- Passes the lift screw's force to the carriage plate of a patient lift: 4,000 N, 5,500 N at peak, pushing up.
- Datum: the screw's axis, at the upper face of the nut's flange.
- Nut: barrel 30 in diameter, rising 36 above the flange; flange 52 in diameter with four M5 holes on a 41 circle.
- Carriage plate: its flat rear face is 36 in front of the axis. Four M8 screws come through it, 20 to each side, at heights of 25 and 57.
- Proximity switches, with a range of 6, look at the block from one side. Their faces are 33.5 from the axis and 20 wide, centred on it. They need metal there over a height of about 70.
- Room: 38 behind the axis; a cable hangs 36 from it on the side away from the switches.
- 100 a year.

The force acts 36 mm from the plate, so the block is a short bracket: 5,500 × 36 = 198 N m at peak. Its upper edge bears on the plate, 45 mm above the lower screws. Those two pull about 198 / 0.045 / 2 = 2.2 kN each, which is easy for M8 with 14 mm in the thread.

I mill it from 6061, 60 wide, 63 deep and 70 high. Its underside sits on the nut's flange, so the load goes in by pressure and the four M5 only hold the nut. The bore is 30.25 mm, a loose fit round the barrel.

The barrel ends 36 mm up. Above that height the rear is milled away to save weight, except for a wall 11 mm thick on the switches' side. That wall keeps the full 70 mm of height and stands 3.5 mm from the switches, inside their range.

CAD program (CadQuery, mm):

```python
"""Nut block.

x points to the rear, away from the carriage plate, and z up. The origin is at half the block's height: 10 in front of the screw's axis, and 35 above the upper face of the nut's flange. The switches are on the -y side.
"""

import math
import cadquery as cq

LIFT_X = 10
PLATE_REAR = -26
NUT_BLOCK_H, NUT_BLOCK_SCREWS = 70, [(y, z) for y in (-20, 20) for z in (-10, 22)]


def polar(r, angle):
    return r * math.cos(math.radians(angle)), r * math.sin(math.radians(angle))


LIFT_NUT_SCREWS = [polar(41 / 2, 45 + 90 * k) for k in range(4)]
PITCH = {5: 0.8, 8: 1.25}


def tapped(body, face, pattern, m, depth):
    """A blind thread at its major diameter, with its core hole drilled on for the tap."""
    pitch = PITCH[m]
    return (
        body.copyWorkplane(face).pushPoints(pattern).circle(m / 2).cutBlind(depth)
        .copyWorkplane(face).pushPoints(pattern).circle((m - pitch) / 2).cutBlind(depth + 2 * pitch)
    )


half = NUT_BLOCK_H / 2
underside = cq.Workplane("XY", origin=(LIFT_X, 0, -half))
front = cq.Workplane("YZ", origin=(PLATE_REAR, 0, 0))

# to save weight; the side that the limit switches see is left whole
pocket = (
    cq.Workplane("XY", origin=(4, -19, 1))
    .rect(60 - 4, 60 + 19, centered=False)
    .extrude(half - 1)
    .edges("|Z").fillet(10.5)
)

p = (
    cq.Workplane("XY", origin=(PLATE_REAR, -30, -half))
    .rect(37 - PLATE_REAR, 60, centered=False)
    .extrude(NUT_BLOCK_H)
    .edges("|Z and >X").fillet(12)
    .cut(pocket)
    .copyWorkplane(underside).circle(30.25 / 2).cutBlind(NUT_BLOCK_H)
    .faces("<Z").edges(cq.selectors.RadiusNthSelector(-1)).chamfer(0.5)
)
p = tapped(p, underside, LIFT_NUT_SCREWS, 5, 12)
p = tapped(p, front, NUT_BLOCK_SCREWS, 8, 16)

result = p
```
